This member closes the rear end of a robot cell's welded floor frame and carries two of its floor brackets. Measured from the floor and the frame's centreline, it fits between two side tubes whose inner faces are 610 mm apart and which stand from 28 to 148 mm high. Its rear face is flush with their ends. A deck lies on top at 148 mm and needs one M5 screw on the centreline, 30 mm ahead of the rear face. Each bracket sits on the rear face, centred 240 mm either side, with four M8 bolts 44 mm apart across and at heights of 45 and 70 mm. Its floor anchor stands 70 mm behind that face. If this pair alone took the arm's sideways moment of 1,410 Nm, one bracket would see 3 kN up or down. The hall is dry; 150 are needed a year.

The ends are shut by the side tubes once the frame is welded, so no nut can be held inside. That settles the fastening: rivet nuts set from outside, in 11 mm holes for the eight M8 bolts and one 7 mm hole on top for the deck.

I use S235 box section, 60 × 120 × 3 mm, sawn to 610 mm. Its height matches the side tubes, so the deck lies flat and the welds run the full height. The load is small: 3 kN at 65 mm from the end is 195 Nm, and over about 31,500 mm³ that is 6 MPa. Each bolt carries 0.75 kN across. The anchor's 70 mm lever adds 210 Nm, which tips the bracket about the lower end of the tube's flat face, 34 mm high: the two upper bolts, 36 mm above it, are pulled with up to 2.9 kN each. The 3 mm wall gives way at about 4π × 235 × 3² / 4 = 6.6 kN, so it holds their 5.8 kN, with little to spare.

The holes are drilled in a jig before welding, because both brackets must meet their bolts. The tube is coated with the whole frame.

CAD program (CadQuery, mm):

```python
"""Rear tube.

It lies along z from one end, so the frame's centreline is at z = 305. y points up from its mid-height, 88 above the floor, and x points to the rear.
"""

import cadquery as cq

RIVET_NUT = {4: (6, 8), 5: (7, 9), 8: (11, 13)}  # its hole, and its length when set
FRAME_Z = 28
BASE_HALF = 365
FRAME_TUBE = (60, 120, 3)
BRACKET_BOLTS = ((-22, 22), (45, 70))
REAR_BRACKET_Y = 240

FRAME_MID = FRAME_Z + FRAME_TUBE[1] / 2
INNER_HALF = BASE_HALF - FRAME_TUBE[0]

length = 2 * INNER_HALF
w, h, wall = FRAME_TUBE
tube_radius = 2 * wall

bore = (
    cq.Workplane("XY")
    .rect(w - 2 * wall, h - 2 * wall)
    .extrude(length)
    .edges("|Z")
    .fillet(tube_radius - wall)
)
tube = cq.Workplane("XY").rect(w, h).extrude(length).edges("|Z").fillet(tube_radius).cut(bore)

# Bracket rivet nuts, through the rear wall only
bracket_spots = [
    (z - FRAME_MID, middle + y)
    for middle in (INNER_HALF - REAR_BRACKET_Y, INNER_HALF + REAR_BRACKET_Y)
    for y in BRACKET_BOLTS[0]
    for z in BRACKET_BOLTS[1]
]
bracket_nuts = (
    cq.Workplane("YZ", origin=(w / 2, 0, 0))
    .pushPoints(bracket_spots)
    .circle(RIVET_NUT[8][0] / 2)
    .extrude(-2 * wall)
)

# Deck rivet nut, through the top wall only
deck_nut = (
    cq.Workplane("XZ", origin=(0, h / 2, 0))
    .center(0, INNER_HALF)
    .circle(RIVET_NUT[5][0] / 2)
    .extrude(2 * wall)
)

result = tube.cut(bracket_nuts).cut(deck_nut)
```
